A 2 t robot is lifted by four fork pockets. Each is a rectangular steel tube welded on a flat steel strap that is bolted to the robot's foot. The strap bends where it leaves the tube and needs stiffening there.

Datum: the line where the tube's inner wall meets the strap's top, at mid-length of the tube.
- Tube: 100 mm high, outside corners 20 mm in radius
- Strap: 15 mm thick and 120 mm wide at the first bolts; it runs 158 mm inward, and near its end one edge is only 12 mm from the centre plane
- M16 bolts, heads 24 mm across: 50 mm inward at 28 mm to both sides, and 125 mm inward at 28 mm to one side
- Load: 8.5 kN upward, 170 mm outward of the datum
- Must weld to tube and strap; painted afterwards, used indoors
- 600 a year

At the first bolts the moment is 8.5 kN × 220 mm = 1.87 kN m. There the strap has only 85 × 15 mm left beside its holes and would see 590 MPa, beyond the yield of S355. An upright rib on the centre plane cures that: with 15 mm of plate about 68 mm high, the combined section drops to roughly 80 MPa.

I cut it by plasma from S355 plate, which welds without preheating at this thickness, and tumble it to take off the burrs. At 15 mm thick it leaves 8.5 mm to the bolt heads on either side.

It stands 70 mm high against the tube's wall and runs 152 mm inward, just short of the strap's end. The top slopes down to a 12 mm toe, so the stiffness fades out and does not stop abruptly at the weld's end. A 20 mm radius rounds the upper corner.

The model, in build123d:

```python
"""Pocket gusset, drawn lying flat: x runs inward from the datum, y up from the strap, and the centre plane is at z = 7.5."""

import math
from functools import cache
from typing import NamedTuple
from build123d import *

Z = Vector(0, 0, 1)


class Hub(NamedTuple):
    """A circle that an outline wraps. The other rows of an outline are corners: (u, v, radius)."""
    u: float
    v: float
    r: float


EDGE_BREAK = 0.5  # chamfer on the faces that sheet() is given as broken; the gusset has none
STRAP = 15
GUSSET = [(0, 0, 2), (152, 0, 2), (152, 12, 4), (46, 70, 20), (0, 70, 2)]  # inward from the pocket


def upright(u, v, level):
    return Vector(u, level, v)


def flat(u, v, level):
    return Vector(u, v, level)


def wrap(row):
    return row.r if isinstance(row, Hub) else 0


def normal(a, b):
    """The outward direction of an outline's straight from row a to row b, in radians."""
    du, dv = b[0] - a[0], b[1] - a[1]
    return math.atan2(dv, du) - math.acos((wrap(a) - wrap(b)) / math.hypot(du, dv))


def outline(rows, level=0.0, inset=0.0, lay=upright):
    """A sketch of straight lines and arcs, anticlockwise through corners and round hubs, drawn in by inset."""
    lines = []
    for a, b in zip(rows, [*rows[1:], rows[0]]):
        outward = normal(a, b)
        lines.append((outward, a[0] * math.cos(outward) + a[1] * math.sin(outward) + wrap(a) - inset))
    arcs = []
    for row, (a, reach_a), (b, reach_b) in zip(rows, [lines[-1], *lines], lines):
        if isinstance(row, Hub):
            turn, r, u, v = (b - a) % math.tau, row.r - inset, row.u, row.v
        else:
            turn = (b - a + math.pi) % math.tau - math.pi
            r = max(row[2] - inset, 2) if turn > 0 else -max(row[2] + inset, 2)
            u = ((reach_a - r) * math.sin(b) - (reach_b - r) * math.sin(a)) / math.sin(turn)
            v = ((reach_b - r) * math.cos(a) - (reach_a - r) * math.cos(b)) / math.sin(turn)
        arcs.append([lay(u + r * math.cos(a + k * turn), v + r * math.sin(a + k * turn), level) for k in (0, 0.5, 1)])
    edges = []
    for arc, after in zip(arcs, [*arcs[1:], arcs[0]]):
        edges += [Edge.make_three_point_arc(*arc), Edge.make_line(arc[2], after[0])]
    return Face(Wire(edges))


def sheet(rows, thick, holes=(), windows=(), broken=()):
    """holes: (u, v, diameter); windows: the sketches of cut-outs; broken: the levels of the faces whose outer edge is chamfered."""
    with BuildPart() as part:
        extrude(outline(rows, lay=flat), thick, Z)
        for level in broken:
            chamfer(part.edges().filter_by_position(Axis.Z, level - 0.1, level + 0.1), EDGE_BREAK)
        for window in windows:
            extrude(window, thick, Z, mode=Mode.SUBTRACT)
        for u, v, d in holes:
            with Locations((u, v)):
                Hole(d / 2)
    return part.part


@cache
def make_pocket_gusset():
    return sheet(GUSSET, STRAP)


result = make_pocket_gusset()
```
